At the foot of a drop-out fuse cutout, 100 A must pass from a swinging trunnion to a fixed copper strip without using the hinge as conductor. Design the sprung contact between them.

Datum: the pivot axis; x towards the insulator, y along the pivot, z up. The trunnion carries two wedge faces, 33 mm apart at z = 16.5 and narrowing downward at 22 degrees, from x = 16 to 36. They come down from above when it closes and need 1.9 mm of spring travel a side. The trunnion's 23 mm wide body swings through the middle.

The contact's top face sits at z = 37.2, under stainless backing leaves that share a side force of about 60 N. Four 3 mm rivets are at x = 22 and 31, y = ±17.5. The hinge's cheeks are 54 mm apart inside, 40.8 beyond x = 63. The copper strip, 40 wide, lies underneath from x = 56.5, with an M10 bolt at x = 71.5.

It may also see 12.5 kA briefly. Yearly need: 20,000.

The contact has to be spring and conductor in one, so I stamp it from mill-hardened beryllium copper, 0.76 mm thick, and silver it. No heat treatment follows.

It is a fork. Its 40 mm wide tail lies directly on the copper strip under the bolt, so no current needs the rivets. A throat 26 mm wide lets the trunnion's body through. On each side an 18 mm leaf hangs down, leaning in at 28.5 degrees to meet the wedge, and ends in a lip turned outward.

A 1.5 mm slit makes two fingers of each leaf, so four contacts share a fault current. Together they have 2 × 16.5 × 0.76 = 25 mm², or 4 A/mm² at 100 A, over a short length. Bending a 25 mm finger by 1.9 mm costs about 440 MPa, which hardened beryllium copper bears. Flanges turned down along the fork's sides stiffen it and add section between leaf and tail.

The model shows the leaves as stamped, before the wedges spread them. The closed wedges hold them at about 25 degrees, but leaves bent only that far overlap the wedges by less than 0.5 mm: some 1.5 mm of the 1.9 mm travel is missing, and most of the force with it. So I bend each leaf 3.5 degrees further in, which brings its tip 25.5 × sin 3.5° = 1.6 mm inward and makes that good. The backing leaves need the same extra bend, to 28.5 degrees, and I ask their designer for it.

The model, in FreeCAD:

```python
"""Lower contact, its leaves drawn as stamped, before the wedges spread them."""

from math import cos, radians, sin, tan
import FreeCAD as App
import Part
from FreeCAD import Vector


def step(start, length, angle):
    """The point that lies a length from start, at an angle from +x."""
    return start[0] + length * cos(radians(angle)), start[1] + length * sin(radians(angle))


ARM_BOLT = 74
BOLT_HOLE = 11
RIVET_GRIP = 4.5
RIVET_HOLE = 3.1
PIVOT_AT = (-145.5, -310)
LEAF_T, LEAF_W, LEAF_R, LEAF_X, LEAF_CORNER = 0.76, 18, 2.4, 26.5, 2
LEAF_KNEE = 26.3
LEAF_SLANT = 28.5  # 3.5 more than the closed wedges leave, for 1.9 of travel
LEAF_L = 25.5
LEAF_LIP = 5
SLIT_W, SLIT_FROM = 1.5, 9  # two fingers a side share the fault current
FLANGE_L, FLANGE_END, THROAT_X, CONTACT_END = 9, 55, 35, 82
RIVET_Y, RIVET_PITCH = 17.5, 9
HINGE_GAP = 26
LEDGE_Z = 38
SEAT_Z = LEDGE_Z - LEAF_T
STRAP_CORNER = 3
STRAP_W = 40
SEAT_BOLT_X = -ARM_BOLT - PIVOT_AT[0]
LEAF_WAY = -90 - LEAF_SLANT  # the leaves' paths are (y, z) from the pivot
CONTACT_KNEE = (LEAF_KNEE, SEAT_Z - LEAF_T / 2, LEAF_R)
CONTACT_TIP = step(CONTACT_KNEE, LEAF_L, LEAF_WAY)
LOWER_CONTACT = [(0, CONTACT_KNEE[1]), CONTACT_KNEE, (*CONTACT_TIP, LEAF_R), step(CONTACT_TIP, LEAF_LIP, LEAF_SLANT - 90)]
FLANGE = [*LOWER_CONTACT[:2], step(CONTACT_KNEE, FLANGE_L, LEAF_WAY)]
SLIT_END = step(CONTACT_KNEE, SLIT_FROM, LEAF_WAY)


def outline(points):
    """A face through the points, rounded where a point has a radius."""
    corners = []
    for before, point, after in zip([points[-1], *points], points, [*points[1:], points[0]]):
        corner = Vector(*point[:2])
        if point[2:]:
            radius = point[2]
            back = (Vector(*before[:2]) - corner).normalize()
            ahead = (Vector(*after[:2]) - corner).normalize()
            half = back.getAngle(ahead) / 2
            reach = radius / tan(half)
            middle = corner + (back + ahead).normalize() * (radius / sin(half) - radius)
            corners.append((corner + back * reach, middle, corner + ahead * reach))
        else:
            corners.append((corner,))
    edges = []
    for corner, following in zip(corners, corners[1:] + corners[:1]):
        if len(corner) == 3:
            edges.append(Part.Arc(*corner).toShape())
        edges.append(Part.LineSegment(corner[-1], following[0]).toShape())
    return Part.Face(Part.Wire(edges))


def band(path, thickness):
    """The edge view of a strip that is bent along a middle line."""
    ways = [(Vector(*b[:2]) - Vector(*a[:2])).normalize() for a, b in zip(path, path[1:])]
    sides = {1: [], -1: []}
    for point, before, after in zip(path, [ways[0], *ways], [*ways, ways[-1]]):
        mitre = Vector(0, 0, 1).cross(before + after) * (1 / (1 + before.dot(after)))
        for side, edge in sides.items():
            corner = Vector(*point[:2]) + mitre * (side * thickness / 2)
            outer = before.cross(after).z * side < 0
            edge.append((corner.x, corner.y, *[r + thickness * outer for r in point[2:]]))
    return outline(sides[-1] + sides[1][::-1])


def strip(path, thickness, x_from, x_to):
    """A bent strip along x, with its path in (y, z)."""
    face = band(path, thickness)
    # turns x to y, y to z and z to x
    face.Placement = App.Placement(Vector(x_from, 0, 0), App.Rotation(Vector(1, 1, 1), 120))
    return face.extrude(Vector(x_to - x_from, 0, 0))


def slot(start, end, width):
    """A face with round ends about start and end."""
    along = (end - start).normalize() * (width / 2)
    side = Vector(-along.y, along.x, 0)
    return Part.Face(Part.Wire([
        Part.LineSegment(start - side, end - side).toShape(),
        Part.Arc(end - side, end + along, end + side).toShape(),
        Part.LineSegment(end + side, start + side).toShape(),
        Part.Arc(start + side, start - along, start - side).toShape(),
    ]))


def slit_leaf(path):
    """A leaf with two fingers and two rivet holes."""
    sides = (LEAF_X - LEAF_W / 2, LEAF_X + LEAF_W / 2)
    leaf = strip(path, LEAF_T, *sides)
    ends = [Vector(x, *path[-1][:2]) for x in sides]
    leaf = leaf.makeFillet(
        LEAF_CORNER,
        [e for e in leaf.Edges if any((e.CenterOfMass - end).Length < 0.01 for end in ends)],
    )
    slit = slot(Vector(0, 0, 0), Vector(0, LEAF_L, 0), SLIT_W)
    slit = slit.translated(Vector(0, 0, -LEAF_LIP)).extrude(Vector(0, 0, 2 * LEAF_LIP))
    slit.Placement = App.Placement(Vector(LEAF_X, *SLIT_END), App.Rotation(Vector(1, 0, 0), LEAF_WAY))
    rivets = [
        Part.makeCylinder(RIVET_HOLE / 2, RIVET_GRIP, Vector(x, RIVET_Y, LEDGE_Z - RIVET_GRIP))
        for x in (LEAF_X - RIVET_PITCH / 2, LEAF_X + RIVET_PITCH / 2)
    ]
    return leaf.cut([slit, *rivets])


flange = strip(FLANGE, LEAF_T, LEAF_X + LEAF_W / 2, FLANGE_END)
half = slit_leaf(LOWER_CONTACT).fuse(flange)

seat = outline([
    (FLANGE_END, -STRAP_W / 2),
    (CONTACT_END, -STRAP_W / 2, STRAP_CORNER),
    (CONTACT_END, STRAP_W / 2, STRAP_CORNER),
    (FLANGE_END, STRAP_W / 2),
])
seat = seat.translated(Vector(0, 0, SEAT_Z)).extrude(Vector(0, 0, -LEAF_T))
contact = half.multiFuse([half.mirror(Vector(0, 0, 0), Vector(0, 1, 0)), seat]).removeSplitter()

# the trunnion swings through the throat
throat = slot(Vector(0, 0, 0), Vector(THROAT_X, 0, 0), HINGE_GAP).extrude(Vector(0, 0, LEDGE_Z))
bolt_hole = Part.makeCylinder(BOLT_HOLE / 2, LEDGE_Z, Vector(SEAT_BOLT_X, 0, 0))

result = contact.cut([throat, bolt_hole]).removeSplitter()
Part.show(result)
```
